- Turns 25 upright wafers together until all their notches point down. Each wafer is 200 mm across, with a 90° notch 1 deep, so 2 wide at the rim.
- The wafers stand on two bars over a length of 152.4. The roller lies under their lowest point and lifts them 0.15 off their resting line; when a notch arrives, that wafer must sink back on the bars and stop.
- Bearings: plain holes of 3.0 in two PVDF cheeks, each 8 thick, with 164 between their inner faces. Nothing may stand out beyond the cheeks.
- Drive: a urethane wheel, 30 in diameter and 10 wide, presses from below at mid-length and turns at 30 rpm.
- Load: 13 N, spread along the length.
- Clean, dry air. Wafers may touch plastic only.
- 12 machines a year, one in each.

The notch limits the diameter from above, and sag limits it from below.

- **Diameter 4:** a roller of radius 2 enters a notch 2 wide by 2 - √(2² - 1²) = 0.27. That is more than the 0.15 lift, so the wafer settles on the bars and stops. Above about 6.8 in diameter the roller would enter less than 0.15 and go on turning the wafer.
- **Steel:** held at its ends alone, even this steel rod would sag 5 × 13 × 164³/(384 × 193,000 × 11.4) = 0.34 mm, more than twice the lift. The drive wheel therefore also props it in the middle. A plastic rod would sag between wheel and cheeks.
- **Coat:** PEEK between the journals keeps metal off the silicon. The diameter of 4 is measured over it, so a coat of 0.05 goes on a rod ground to 3.9.
- **Ends:** journals of 2.9 run in the 3.0 holes. The body is 163.6 long, which leaves 0.2 at each cheek. The whole is 179.6 long, so that a journal comes flush with its cheek's outer face at most. At the full 180 over the cheeks, a journal would stand out by 0.2 when the roller drifts to one side.
- **Process:** ground rod is already straight and round, so only the journals need turning.

CAD program (OpenSCAD, mm):

```openscad
// Notch roller.

$fn = 96;

LEAD_IN = 0.5;
REST_SPAN = 164;
CHEEK_T = 8;
ROLLER_D = 4;
ROLLER_JOURNAL = 2.9;
END_PLAY = 0.4;  // of the body between the cheeks; the journals are shorter by as much, so that neither stands out


// A rod along z, centred on the origin, with both ends chamfered.
module rod(d, length, lead_in = 0) {
    rotate_extrude()
        polygon([
            [0, -length / 2],
            [d / 2 - lead_in, -length / 2],
            [d / 2, lead_in - length / 2],
            [d / 2, length / 2 - lead_in],
            [d / 2 - lead_in, length / 2],
            [0, length / 2]
        ]);
}


module roller() {
    rotate([0, 90, 0])
        union() {
            cylinder(d = ROLLER_D, h = REST_SPAN - END_PLAY, center = true);
            rod(ROLLER_JOURNAL, REST_SPAN + 2 * CHEEK_T - END_PLAY, LEAD_IN);
        }
}


roller();
```
